A prosthetic wrist bends inside a thin rubber bellows, which must be kept off the gears on the palm side by a smooth cover. From the bending axis and the forearm's mid-plane: a 33 mm gear spins on the axis between 7.8 and 10.8 mm above the forearm's centre line, under a central gear cover, which is 30 mm wide up to 21 mm behind the axis and tapers from there to a radius of 8 mm round it; the wrist body offers a flat flank 17 mm from the mid-plane, with M2.5 threads 26.8 mm behind the axis, at 2.3 mm above and 7.2 mm below the centre line; and two M2 screw heads stand 2 mm proud of a face 15 mm from the mid-plane, 10.5 mm behind the axis, 5.5 and 10.5 mm below the line. The hand's stirrup sweeps ±55° round the nose at a radius of 19.5 mm, and over its top 17.9 mm above the line; a cam bolted to the wrist body, and the slider that the hand draws along its track, need the space from 6 mm ahead of the axis on, and from 2.5 mm below the line down; 100 a year.

The load is only the pressure of a rubber skin, and the shape is a double curve that a hundred pieces a year would not repay with a mould. So it is printed in PA12.

It is half of a rounded case, bellied to a radius of 18.7 mm round the bending axis. That leaves 0.8 mm to the stirrup's sweep. The wall is 1.05 mm thick and clears the gear's teeth by about 0.5 mm at their upper face; at 1.3 mm it would leave them only 0.3 mm. Printed PA12 strays by some 0.3 mm, so the outer radius is still 18.1 mm at 11 mm above the centre line: at 17.7 mm the teeth would have only 0.2 mm, and the shell could rub on the spinning gear. At that height 1.4 mm is left to the stirrup. The gear spins in both halves of the case, so the back half's designer is asked for the same 18.1 mm.

From 5 mm ahead of the axis the shell ends 2.2 mm below the centre line, so the cam has room beneath the nose and the hand's slider can pass there. The top is cut out round the gear cover with 0.3 mm of play.

Two pads, 6.6 mm across and 2.7 mm thick, reach in to the flank and take countersunk screws, so no head rubs the bellows. A 4.2 mm pocket clears the lower M2 head, and thins the wall to about 0.5 mm at its lower edge; the upper head clears the wall by some 0.6 mm without one.

CAD program (CadQuery, mm):

```python
"""Palm shroud. x runs toward the hand, with the bending axis at x = 87; y = 0 is the forearm's mid-plane, with the palm toward +y; z = 0 is its centre line.
The back half is built first, and mirrored to the palm side at the end."""

import math
import cadquery as cq

CLEAR = {2: 2.2, 2.5: 2.7, 3: 3.2}
PLATE_TO = 51
FLEX_X = 87
BODY_LOW = -17
BODY_WAIST = -2.5
BODY_TOP = 5.5
BODY_HALF = 17
SHROUD_BOLTS = [(60.2, 2.3), (60.2, -7.2)]
SHROUD_HEADS = 19.7
SHROUD, SHROUD_FROM, SHROUD_FLARE, SHROUD_T = [(-14, 16.6), (-10, 17.9), (0, 18.7), (6, 18.5), (11, 18.1), (17, 15.4)], 53, 1.6, 1.05  # rows: height, radius about the flexion axis; the one at 11 keeps the wall 0.5 off the gear
CAM_BOLTS = [(76.5, -5.5), (76.5, -10.5)]
CAM_HALF = 15


def steps(a, b, count):
    return [a + (b - a) * k / count for k in range(count + 1)]


def belt(z, *circles):
    """The outline, at height z, of a band laid anticlockwise round circles (u, v, r); a corner is (u, v)."""
    circles = [(cq.Vector(c[0], c[1]), c[2] if len(c) > 2 else 0) for c in circles]
    runs = []
    for (a, ra), (b, rb) in zip(circles, circles[1:] + circles[:1]):
        turn = math.atan2((b - a).y, (b - a).x) - math.acos((ra - rb) / (b - a).Length)
        out = cq.Vector(math.cos(turn), math.sin(turn))
        runs.append((a + out * ra, b + out * rb))
    outline = cq.Workplane("XY", origin=(0, 0, z)).moveTo(runs[0][0].x, runs[0][0].y)
    for (_, q), (start, _), (_, r) in zip(runs, runs[1:] + runs[:1], circles[1:] + circles[:1]):
        outline = outline.lineTo(q.x, q.y)
        if r:
            outline = outline.tangentArcPoint((start.x, start.y), relative=False)
    return outline.close()


def row_at(rows, x):
    """The row at x, on curves through the given rows that never overshoot them."""
    k = max(0, min(sum(r[0] <= x for r in rows) - 1, len(rows) - 2))
    rate = lambda i, j: (rows[i + 1][j] - rows[i][j]) / (rows[i + 1][0] - rows[i][0])

    def slope(i, j):
        p, q = rate(max(i - 1, 0), j), rate(min(i, len(rows) - 2), j)
        return 2 * p * q / (p + q) if p * q > 0 else 0

    h = rows[k + 1][0] - rows[k][0]
    t = (x - rows[k][0]) / h
    return [(1 + 2 * t) * (1 - t) ** 2 * rows[k][j] + t * (1 - t) ** 2 * h * slope(k, j) + t * t * (3 - 2 * t) * rows[k + 1][j] + t * t * (t - 1) * h * slope(k + 1, j)
            for j in range(1, len(rows[0]))]


def gear_cover_outline(z, grow=0):
    return belt(z, (55, -12, 3 + grow), (66, -12, 3 + grow), (FLEX_X, 0, 8 + grow), (66, 12, 3 + grow), (55, 12, 3 + grow))


def shroud_form(inset, top):
    sections = [(z, row_at(SHROUD, z)[0] - inset) for z in steps(SHROUD[0][0] - inset, top, 10)]
    wires = [belt(z, (SHROUD_FROM - inset, -r - SHROUD_FLARE), (FLEX_X, 0, r), (SHROUD_FROM - inset, r + SHROUD_FLARE)).val() for z, r in sections]
    return cq.Workplane(obj=cq.Solid.makeLoft(wires))


def make_back_shroud():
    """Half of the wrist's rounded case: it keeps the bellows off the gears, and is open below its nose for the cam's track."""
    top = SHROUD[-1][0]
    bosses = (
        cq.Workplane("XZ", origin=(0, -BODY_HALF, 0))
        .pushPoints(SHROUD_BOLTS)
        .circle(3.3)
        .extrude(SHROUD_HEADS - BODY_HALF)
    )
    back = (
        cq.Workplane("XZ", origin=(0, -0.15, 0))
        .polyline([(PLATE_TO, -20), (FLEX_X + 5, -20), (FLEX_X + 5, BODY_WAIST + 0.3), (110, BODY_WAIST + 0.3), (110, 20), (PLATE_TO, 20)])
        .close()
        .extrude(30 - 0.15)
    )
    body = cq.Workplane("XY", origin=(PLATE_TO, -BODY_HALF, BODY_LOW)).box(65 - PLATE_TO, BODY_HALF, BODY_TOP - BODY_LOW, centered=False)
    gear_cover = gear_cover_outline(BODY_TOP, 0.3).extrude(top + 1 - BODY_TOP)
    cam_holes = cq.Workplane("XZ", origin=(0, -CAM_HALF, 0)).pushPoints(CAM_BOLTS).circle(4.2 / 2).extrude(2.15)
    bolt_holes = cq.Workplane("XZ", origin=(0, -SHROUD_HEADS, 0)).pushPoints(SHROUD_BOLTS).circle(CLEAR[2.5] / 2).extrude(-4)

    shroud = (
        shroud_form(0, top)
        .cut(shroud_form(SHROUD_T, top - SHROUD_T))
        .union(bosses)
        .intersect(back)
        .cut(body)
        .cut(gear_cover)
        .cut(cam_holes)
        .cut(bolt_holes)
    )
    above = 1
    r = 1.9 * 2.5 / 2 + above + 0.02
    for x, z in SHROUD_BOLTS:
        head = cq.Solid.makeCone(r, 0, r, cq.Vector(x, -SHROUD_HEADS - above, z), cq.Vector(0, 1, 0))
        shroud = shroud.cut(cq.Workplane(obj=head))
    return shroud


result = make_back_shroud().mirror("XZ")
```
